This plate joins the left end of the arm and link pins to the body of a quick coupler. One per unit, 1,000 a year.

Its inner face lies on the body, 84 mm from the middle plane. Positions are (x rearward, z up) from the frame datum. Round bosses of 62 mm pass through it at (0, 198) and (157.1, 228.5) and bring in up to 75 and 62 kN. Three pins cross it: 20 mm at (54, 122.5), 25 mm at (222, 161.5), and a loose 16 mm one at (253, 161.5).

The 20 and 25 mm pins end 100 mm from the middle plane. Their retaining rings bear on faces at 95 mm, need circles of 29 and 35 mm, and must be shielded from stones. A hose elbow at (101, 159), inside the plate, has to be reached with a spanner from the side.

I make it 16 mm S355, laser cut and welded to the body. That thickness brings the outer face level with the pin ends, so the retaining rings sit in recesses 5 mm deep, 29 and 35 mm across, and stones pass over them. The recesses are milled after welding, together with the pin bores.

The boss holes are 62.3 mm, so the bosses slide in and can be set by a jig. The ears are rounded to 44 mm at the front and 41 mm at the rear. The thinner rear ring is 9.85 mm wide: 62,000 / (2 × 9.85 × 16) = 197 MPa, without counting the boss.

A window about 96 × 48 mm opens opposite the elbow for the spanner. About 20 mm of plate remains below it. All corners are rounded, which suits the laser and avoids sharp notches.

The model, in OpenSCAD:

```openscad
// Left side plate. From the frame datum, x is rearward and y is up (z in the brief); z runs outward from the inner face.

$fn = 96;
eps = 0.01;

PIN_CENTRES = 160;
FRONT = [0, 198];
REAR = FRONT + [cos(11), sin(11)] * PIN_CENTRES;
ANCHOR = [54, 122.5];
PIVOT = [222, 161.5];
SAFETY = [253, 161.5];
ANCHOR_D = 20;
PIVOT_D = 25;
SAFETY_HOLE = 16.5;
PLATE = 16;
BOSS_HOLE = 62.3;
// Arcs as [x, y, radius]; a negative radius is a hollow
SIDE = [[24, 99.5, 2], [124, 17, -100], [269.5, 158.5, 22], [265, 208, 9], [252, 304, -80], [REAR.x, REAR.y, 41], [51, 377, -140],
        [FRONT.x, FRONT.y, 44], [-102, 49, -130]];
WINDOW = [[163, 157, 6], [161, 178, 6], [93, 172, 12], [91, 155, 18], [108, 216.5, 80]];
RINGS = [[19, 4, 29], [23.9, 4.4, 35]];  // anchor, pivot
RECESS = 5;

// The angle of the normal to the straight line from one arc to the next.
function tangent(first, second) =
    let (d = [second.x - first.x, second.y - first.y])
    atan2(d.y, d.x) - acos((first.z - second.z) / norm(d));

// An angle brought into 0 to 360.
function wrap(angle) = angle - 360 * floor(angle / 360);

// The points of an arc between two normals, anticlockwise if r > 0, else clockwise.
function arc_points(arc, start, end) =
    let (
        r = arc.z,
        sweep = r > 0 ? wrap(end - start) : -wrap(start - end),
        steps = max(1, ceil(abs(sweep) / 360 * max($fn, 3 * abs(r))))
    )
    [for (k = [0:steps])
        let (a = start + sweep * k / steps)
        [arc.x + r * cos(a), arc.y + r * sin(a)]];

module outline(arcs) {
    n = len(arcs);
    polygon([
        for (i = [0:n - 1])
            let (
                before = tangent(arcs[(i + n - 1) % n], arcs[i]),
                after = tangent(arcs[i], arcs[(i + 1) % n])
            )
            each arc_points(arcs[i], before, after)
    ]);
}

module hole(centre, d) {
    translate([centre.x, centre.y, -eps])
        cylinder(d = d, h = PLATE + 2 * eps);
}

module cbore_hole(centre, d, cbore_d, depth) {
    hole(centre, d);
    translate([centre.x, centre.y, PLATE - depth])
        cylinder(d = cbore_d, h = depth + eps);
}

module plate() {
    linear_extrude(PLATE)
        difference() {
            outline(SIDE);
            outline(WINDOW);
        }
}

difference() {
    plate();
    cbore_hole(ANCHOR, ANCHOR_D, RINGS[0][2], RECESS);
    cbore_hole(PIVOT, PIVOT_D, RINGS[1][2], RECESS);
    hole(SAFETY, SAFETY_HOLE);
    for (centre = [FRONT, REAR])
        hole(centre, BOSS_HOLE);
}
```
